- Second wheel of a reduction gearbox that drives a ram by a crank. It must halve the speed of the pinion below it, from 840 to 420 rpm.
- Pinion: 34 teeth, module 3, 20° pressure angle, straight teeth, 39 mm wide, centre distance 153 mm. Its teeth are 0.1 mm thinner than half the pitch, and the pair needs 0.2 mm of backlash.
- Shaft: 40.06 mm across, with a key 12 mm wide and 36 mm long that stands 3 mm proud.
- Along the shaft, from its shoulder: a spacer ring begins at 45 mm, and the pinion's middle is at 22.5 mm. Another gear turns 10 mm in front of the shoulder.
- Torque: 84 N·m rated, 168 N·m at the motor's peak, with a shock at every cutting stroke.
- Runs in a closed housing. The pinion dips into the oil and carries it up.
- 100 a year.

Halving the speed of a 34-tooth pinion takes 68 teeth, and at module 3 these give the 153 mm centre distance.

The gear is turned from 42CrMo4 and hobbed, and its teeth are induction hardened against the shocks. They are cut 0.1 mm thin, which supplies the other half of the backlash.

The rim is 35 mm wide, so the 39 mm pinion covers it even if a shaft shifts by 2 mm. At peak torque the tooth force is 168 / 0.102 = 1.65 kN. Spread over 35 × 3 mm, with a factor of about 2.2 for the tooth's form, that is 35 N/mm² at the root.

The hub is 70 mm across and fills the 45 mm between shoulder and spacer. The bore is ground to 40 mm for a press fit and broached for the key. The key's flank carries 168 / 0.02 = 8.4 kN on 24 × 3 mm, or 117 N/mm².

The part in build123d (millimetres):

```python
"""Lay gear. z runs along the shaft; the shoulder lies at z = 1495, and the spacer ring begins at z = 1540."""

import math
from build123d import *

X, Y, Z = Vector(1, 0, 0), Vector(0, 1, 0), Vector(0, 0, 1)
SIDES = (-1, 1)


def about(middle, width):
    return (middle - width / 2, middle + width / 2)


def spaced(first, last, count):
    return [first + (last - first) * k / (count - 1) for k in range(count)]


LAY_MODULE = 3
LAY_TEETH = 68
PRESSURE_ANGLE, BACKLASH, HOB_CORNER = 20, 0.2, 0.25
GEAR_SEAT = 40
GEAR_HUB_Y = (1495, 1540)
GEAR_FACE = 35
KEYS = {20: (6, 6, 3.5), 22: (6, 6, 3.5), 30: (8, 7, 4), 35: (10, 8, 5), 40: (12, 8, 5), 55: (16, 10, 6), 60: (18, 11, 7)}  # DIN 6885: width, height, depth in the shaft
KEY_AIR = 0.3
CUT = Mode.SUBTRACT
PLANES = {"x": (Plane.YZ, X), "y": (Plane.XZ, Y), "z": (Plane.XY, Z)}


def outline(*points, r=0):
    with BuildSketch() as sketch:
        with BuildLine():
            Polyline(*points, close=True)
        make_face()
        if r:
            fillet(sketch.vertices(), r)
    return sketch.sketch


def oblong(u, v, r=0):
    (u0, u1), (v0, v1) = sorted(u), sorted(v)
    return outline((u0, v0), (u1, v0), (u1, v1), (u0, v1), r=r)


def discs(d, *centres):
    with BuildSketch() as sketch:
        with Locations(*(centres or [(0, 0)])):
            Circle(d / 2)
    return sketch.sketch


def pad(sketch, axis, span, mode=Mode.ADD):
    """Extrudes a sketch over a span of an axis. The sketch lies in (y, z), (x, z) or (x, y)."""
    plane, way = PLANES[axis]
    extrude(sketch.moved(Pos(way * min(span)) * plane.location), amount=max(span) - min(span), dir=way, mode=mode)


def block(x, y, z, mode=Mode.ADD):
    pad(oblong(x, y), "z", z, mode)


def keyed_bore(d, span):
    width, height, depth = KEYS[d]
    pad(discs(d), "z", span, CUT)
    block((0, d / 2 + height - depth + KEY_AIR), about(0, width), span, CUT)


def involute_teeth(module, teeth, phase=0):
    """A spur gear's outline as the hob rolls it, with a tooth phase pitches from x."""
    angle, pitch, corner = math.radians(PRESSURE_ANGLE), module * teeth / 2, HOB_CORNER * module
    base, sunk, half_gap = pitch * math.cos(angle), 1.25 * module - corner, (math.pi * module + BACKLASH) / 4

    def on_flank(r):
        roll = math.acos(base / r)
        return r, half_gap / pitch - math.tan(angle) + angle + math.tan(roll) - roll

    def on_root(normal):
        x, y = sunk / math.tan(normal) + corner * math.cos(normal), pitch - sunk - corner * math.sin(normal)
        return math.hypot(x, y), math.atan2(x, y) + (half_gap - sunk * math.tan(angle) - corner / math.cos(angle) - sunk / math.tan(normal)) / pitch

    def point(gap, s, r, turn):
        return X.rotate(Axis.Z, 360 * (gap + phase + 0.5) / teeth + s * math.degrees(turn)) * r

    root = [on_root(normal) for normal in spaced(math.pi / 2, angle, 5)]
    flank, edges = [on_flank(r) for r in spaced(root[-1][0], pitch + module, 5)], []
    for k in range(teeth):
        edges += [Edge.make_spline([point(k, s, *p) for p in curve]) for s in SIDES for curve in (root, flank)]
        edges.append(Edge.make_three_point_arc(*[point(k, s, *root[0]) for s in (-1, 0, 1)]))
        edges.append(Edge.make_three_point_arc(*[point(k + (1 - s) / 2, s, *flank[-1]) for s in (1, 0, -1)]))
    return Face(Wire(edges))


teeth = LAY_TEETH
phase = 0
face = GEAR_FACE

with BuildPart() as gear:
    pad(involute_teeth(LAY_MODULE, teeth, phase), "z", about(sum(GEAR_HUB_Y) / 2, face))
    pad(discs(GEAR_SEAT + 30), "z", GEAR_HUB_Y)
    keyed_bore(GEAR_SEAT, GEAR_HUB_Y)

result = gear.part
```
